- Fixed foot of a six-axis arm; it carries all that turns and lets the cables in. 150 a year.
- Datum: centre of the underside; z up, y to the rear.
- Below: four pads with M24 threads at x ±285, y ±255 and ±330 mm; 16 mm pins, 20 high, at (−285, −292.5) and (285, 292.5); the second is a diamond pin.
- Above: reducer output, 320 mm across, face at z 254, 16 M16 threads on a 260 circle; a 90 mm cable tube on the axis.
- Rear: connector plate 330 × 184 mm at y 560, centred at z 102; eight M6 round it, at x 0 and ±150, z 0 and ±80 from its centre.
- Stop pin, 42 mm foot, at (0, 266). It is pushed sideways with 30 kN at z 371. In an overrun it bends at 53 kN and is replaced.
- A floor plate closes the underside, with 21 M5 screws.
- Also on top: a sheet ring for the cover's neck, with four M6 on a 424 circle; a 10 mm gauge pin at (233.4, −118.9), for the zero of axis 1.
- Inside: a cable clip and an earth screw, M6 in the connector box's roof at (30, 360) and (−80, 440); the reducer's grease drain, M12 × 1.5 at (62, 0).
- Loads: 22 kN m tilting, 7.8 kN m about z (14 in an overrun), 12 kN down.
- Coolant and chips around it.

Tilting stiffness and many faces in one piece ask for a casting. At 150 a year that means ductile iron, sand cast round a single core, with 1.1° draft and 4 mm of stock on the main faces.

A pedestal widens from 456 mm at the top to about 600 mm at the foot, with walls of about 24 mm. Its closed ring above the cable room sees about 22 kN m / 3,840 cm³ = 6 MPa, so stiffness rules. The roof under the reducer is 33 mm thick, and its M16 screws go in from the open underside.

The foot is 660 × 750 mm, and 37 mm thick under its bolts. Tilting to the side pulls each of four bolts with 22 / 0.57 / 4 = 10 kN.

The connector box has 14 mm side walls and a 274 × 136 mm window, which leaves a rim for the plate's screws. Its roof is 12 mm thick over cable clip and earth screw. Their M6 threads are 12 mm deep and take holes of 15 mm, which would go right through and let coolant in. So a boss 8 mm high stands on the roof over each hole, and leaves 5 mm of iron above it. The stop pin's boss has a socket 64 mm deep, which keeps the edge pressure near 160 MPa. In an overrun it reaches 160 × 53 / 30 = 283 MPa. A pin's seat in iron that yields at 250 MPa may take 1.5 × 250 = 375, so the pin bends and the socket holds.

CAD program (CadQuery, mm):

```python
"""Base."""

import math
import cadquery as cq

DRAFT, STOCK, LEAD = 1.1, 4, 1  # degrees on patterns; machining stock; lead-in chamfer
PITCH = {5: 0.8, 6: 1}
CLEAR = {16: 17.5, 24: 25}  # ISO 273
GAUGE = 10  # mastering: at an axis's zero a gauge pin slides through a reamed hole in each of its two links
HOLD = 8.5
CARRIER, CARRIER_BOLTS = 320, (260, 16)  # bolts: bolt circle, count
PAD_AT, PAD_PITCH, PAD_DOWEL = (285, 292.5), 75, 16  # under the foot's corners
FOOT_W, FOOT_L, FOOT_T, FOOT_CORNER = 660, 750, 37, 60
FOOT_DOWELS = [(side * PAD_AT[0], side * PAD_AT[1]) for side in (-1, 1)]
FOOT_BOLTS = [(x * PAD_AT[0], y * PAD_AT[1] + k * PAD_PITCH / 2) for x in (-1, 1) for y in (-1, 1) for k in (-1, 1)]
BASE_TOP, BASE_ROOF, BASE_WALL, BASE_R = 260, 224, 22, (290, 228)
RECESS = 6  # how deep the carrier sits in its link
BOX_W, BOX_END, BOX_HIGH, BOX_WALL, BOX_RIM, BOX_SILL = 340, 560, 200, 14, 33, 32
FLOOR_SCREWS = (584, 14)  # the floor closes the base from below
STOP_R, STOP_FOOT, STOP_SOCKET, STOP_BOSS, STOP_SPREAD, STOP_SCREW = 266, 42, 64, 43, 20, 228
GAUGE_RIB_R, GAUGE_RIB_ANGLE, GAUGE_RIB_BOSS = 262, 63, 16  # angle: from the x of the part that turns on the base, which looks to -y at the zero of axis 1; the gauge pin drops in from above
GUIDE_D, GUIDE_SEAT = 90, 24
APRON_CIRCLE = 424
PANEL_Z, PANEL_SCREWS = 102, (300, 160)
TRUNK_CLIP_SCREW = 30  # in the base, so that twisting doesn't reach the terminals
UP, DOWN, REAR = (0, 0, 1), (0, 0, -1), (0, 1, 0)


def polar(r, angle):
    return r * math.cos(math.radians(angle)), r * math.sin(math.radians(angle))


def circle(d, count):
    """Spots on a bolt circle, the first half a step off the x axis."""
    return [polar(d / 2, (k + 0.5) * 360 / count) for k in range(count)]


def outboard(spot, r):
    return tuple(v * r / math.hypot(*spot) for v in spot)


def tap_drill(d):
    return round(d - PITCH[d] + 0.001, 1)


def turned(outline):
    """Revolves an outline of (r, z) about z."""
    return cq.Workplane("XZ").polyline(outline).close().revolve(360, (0, 0, 0), (0, 1, 0))


def oblong(x0, x1, y0, y1, r):
    return [(x0 + r, y0 + r, r), (x1 - r, y0 + r, r), (x1 - r, y1 - r, r), (x0 + r, y1 - r, r)]


def belt(corners, z, less=0):
    """A belt that runs anticlockwise round equal circles (x, y, r)."""
    r = corners[0][2] - less
    wheels = [cq.Vector(x, y, z) for x, y, _ in corners]
    if len(wheels) == 1:
        return cq.Wire.makeCircle(r, wheels[0], cq.Vector(0, 0, 1))
    runs = []
    for p, q in zip(wheels, wheels[1:] + wheels[:1]):
        along = (q - p).normalized()
        out = cq.Vector(along.y, -along.x, 0) * r
        runs.append((p + out, q + out))
    edges = []
    for (a, b), (c, _) in zip(runs, runs[1:] + runs[:1]):
        edges += [cq.Edge.makeLine(a, b), cq.Edge.makeTangentArc(b, b - a, c)]
    return cq.Wire.assembleEdges(edges)


def drafted(corners, start, reach):
    """Raises a belt's outline from start to reach, narrowing by the draft."""
    less = (reach - start) * math.tan(math.radians(DRAFT))
    return cq.Workplane(obj=cq.Solid.makeLoft([belt(corners, start), belt(corners, reach, less)], True))


def tapped(d, depth):
    """A blind thread's half section, at its major diameter and on a deeper core hole."""
    r, core, deep = d / 2, tap_drill(d) / 2, depth + 2 * PITCH[d]
    return [(0, 1), (r, 1), (r, -depth), (core, -depth), (core, -deep), (0, -deep - core * math.tan(math.radians(20)))]


def reamed(d, depth, lead=0):
    """Reamed in a jig, to the point of a 118 degree drill."""
    r = d / 2
    mouth = [(0, 1), (r + lead + 1, 1), (r, -lead)] if lead else [(0, 1), (r, 1)]
    return mouth + [(r, -depth), (r - 0.2, -depth), (0, -depth - (r - 0.2) * math.tan(math.radians(31)))]


def spotfaced(d, depth, head):
    """A through hole with a face for the screw's head."""
    r, top = d / 2, 2 * STOCK
    return [(0, top), (head / 2, top), (head / 2, 0), (r, 0), (r, -depth - 1), (0, -depth - 1)]


def seat(d, depth):
    """A round, flat-bottomed cut with a lead-in."""
    r = d / 2
    return [(0, 0.5), (r + LEAD + 0.5, 0.5), (r, -LEAD), (r, -depth), (0, -depth)]


def drilled(outline, normal, spots):
    """The tools for a half section at each spot, with z out of the material."""
    tool = turned(outline).val()
    return cq.Workplane("XY").newObject([tool.moved(cq.Location(cq.Plane(spot, (1, 0, 0), normal))) for spot in spots])


def at_height(spots, z):
    return [(x, y, z) for x, y in spots]


PLATE_SCREWS = [(x * PANEL_SCREWS[0] / 2, y * PANEL_SCREWS[1] / 2) for x in (-1, 0, 1) for y in (-1, 0, 1) if x or y]
FLOOR_SPOTS = [(x, y) for x, y in circle(*FLOOR_SCREWS) if y < 0 or abs(x) > BOX_W / 2]
FLOOR_SPOTS += [(side * (BOX_W - BOX_WALL + 4) / 2, y) for side in (-1, 1) for y in (320, 420, 520)] + [(x, BOX_END - 9) for x in (-105, -35, 35, 105)]
APRON_SPOTS = circle(APRON_CIRCLE, 4)
DRAIN, TRUNK_CLIP_AT, BASE_EARTH = (62, 0), (0, 360, BOX_HIGH - BOX_WALL + 2), (-80, 440)
ROOF_SCREWS = [(TRUNK_CLIP_AT[0] + TRUNK_CLIP_SCREW, TRUNK_CLIP_AT[1]), BASE_EARTH]
BASE_GAUGE = polar(GAUGE_RIB_R, GAUGE_RIB_ANGLE - 90)


def base_pattern():
    (foot_r, top_r), top, half = BASE_R, BASE_TOP + STOCK, BOX_W / 2
    part = drafted(oblong(-FOOT_W / 2, FOOT_W / 2, -FOOT_L / 2, FOOT_L / 2, FOOT_CORNER), -STOCK, FOOT_T + 2)
    part = part.union(turned([(0, 0), (foot_r + 14, 0), (foot_r + 12, FOOT_T + 2), (foot_r - 5, FOOT_T + 16), (top_r + 4, BOX_HIGH + 6), (top_r, top), (0, top)]))  # pedestal
    part = part.union(drafted(oblong(-half - 2, half + 2, 0, BOX_END + 5.8, 14), -STOCK, BOX_HIGH))  # connector box
    for spot in ROOF_SCREWS:
        part = part.union(drafted([(*spot, 12)], BOX_HIGH - 10, BOX_HIGH + 8))  # boss that keeps the hole below it blind, and coolant out
    stop = [(STOP_SPREAD, STOP_R), (-STOP_SPREAD, STOP_R), (-STOP_SPREAD, top_r - 10), (STOP_SPREAD, top_r - 10)]
    part = part.union(drafted([(*spot, STOP_BOSS) for spot in stop], BOX_HIGH - 10, top))  # boss of the stop pin
    return part.union(drafted([(*outboard(BASE_GAUGE, r), GAUGE_RIB_BOSS) for r in (GAUGE_RIB_R, top_r)], FOOT_T, top))  # rib of the gauge hole


def base_core():
    (foot_r, top_r), inner, window = BASE_R, BOX_W / 2 - BOX_WALL, BOX_W / 2 - BOX_RIM
    part = turned([(0, -STOCK), (foot_r - BASE_WALL + 12, -STOCK), (top_r - BASE_WALL + 6, BOX_HIGH - 10), (top_r - BASE_WALL - 20, BASE_ROOF - 3), (0, BASE_ROOF - 3)])
    part = part.union(drafted(oblong(-inner - 2, inner + 2, 0, BOX_END - 18, 16), -STOCK, BOX_HIGH - BOX_WALL))
    opening = (
        cq.Workplane("XZ", origin=(0, BOX_END - 40, BOX_HIGH / 2))
        .rect(2 * window, BOX_HIGH - 2 * BOX_SILL)
        .extrude(-70)
        .edges("|Y")
        .fillet(10)
    )  # window of the connector plate
    return part.union(opening)


# underside, top and rear are machined flat
machined = cq.Workplane("XY").box(800, 1000, BASE_TOP, centered=(True, False, False)).translate((0, BOX_END - 1000, 0))
part = base_pattern().cut(base_core()).intersect(machined)

# holes that hold the part for machining
part = part.cut(cq.Workplane("XY", origin=(0, 0, BASE_ROOF - 5)).pushPoints(circle(200, 4)).circle(HOLD / 2).extrude(BASE_TOP - BASE_ROOF + 6))
part = part.cut(cq.Workplane("XY", origin=(0, 0, -1)).rarray(2 * FOOT_W / 3, FOOT_L - 90, 2, 2).circle(HOLD / 2).extrude(FOOT_T + 4))

# underside
part = part.cut(drilled(tapped(5, 12), DOWN, at_height(FLOOR_SPOTS, 0)))
part = part.cut(drilled(reamed(PAD_DOWEL, 22, LEAD), DOWN, at_height(FOOT_DOWELS, 0)))

# roof of the pedestal
part = part.cut(drilled(spotfaced(CLEAR[16], BASE_TOP - BASE_ROOF, 30), DOWN, at_height(circle(*CARRIER_BOLTS), BASE_ROOF)))
part = part.cut(drilled(spotfaced(12, BASE_TOP - BASE_ROOF, 22), DOWN, at_height([DRAIN], BASE_ROOF)))

# roof of the connector box
roof = cq.Workplane("XY", origin=(0, 0, TRUNK_CLIP_AT[2]))
part = part.cut(roof.center(TRUNK_CLIP_AT[0] + 16, TRUNK_CLIP_AT[1]).circle(76 / 2).extrude(-2 * STOCK))
part = part.cut(cq.Workplane("XY", origin=(*BASE_EARTH, TRUNK_CLIP_AT[2])).circle(30 / 2).extrude(-2 * STOCK))
part = part.cut(drilled(tapped(6, 12), DOWN, at_height(ROOF_SCREWS, TRUNK_CLIP_AT[2])))

# top
part = part.cut(drilled(seat(CARRIER, RECESS), UP, [(0, 0, BASE_TOP)]))
part = part.cut(drilled(seat(GUIDE_D, GUIDE_SEAT + 12), UP, [(0, 0, BASE_TOP - RECESS)]))
part = part.cut(drilled(tapped(6, 15), UP, at_height(APRON_SPOTS, BASE_TOP)))
part = part.cut(drilled(seat(STOP_FOOT, STOP_SOCKET), UP, [(0, STOP_R, BASE_TOP)]))
part = part.cut(cq.Workplane("XZ", origin=(0, STOP_R + STOP_BOSS + 1, STOP_SCREW)).circle(10 / 2).extrude(STOP_BOSS - STOP_FOOT / 2 + 2))
part = part.cut(drilled(reamed(GAUGE, 20), UP, at_height([BASE_GAUGE], BASE_TOP)))

# foot
part = part.cut(drilled(spotfaced(CLEAR[24], FOOT_T + STOCK, 50), UP, at_height(FOOT_BOLTS, FOOT_T)))

# rear
part = part.cut(drilled(tapped(6, 11), REAR, [(x, BOX_END, PANEL_Z + y) for x, y in PLATE_SCREWS]))

result = part
```
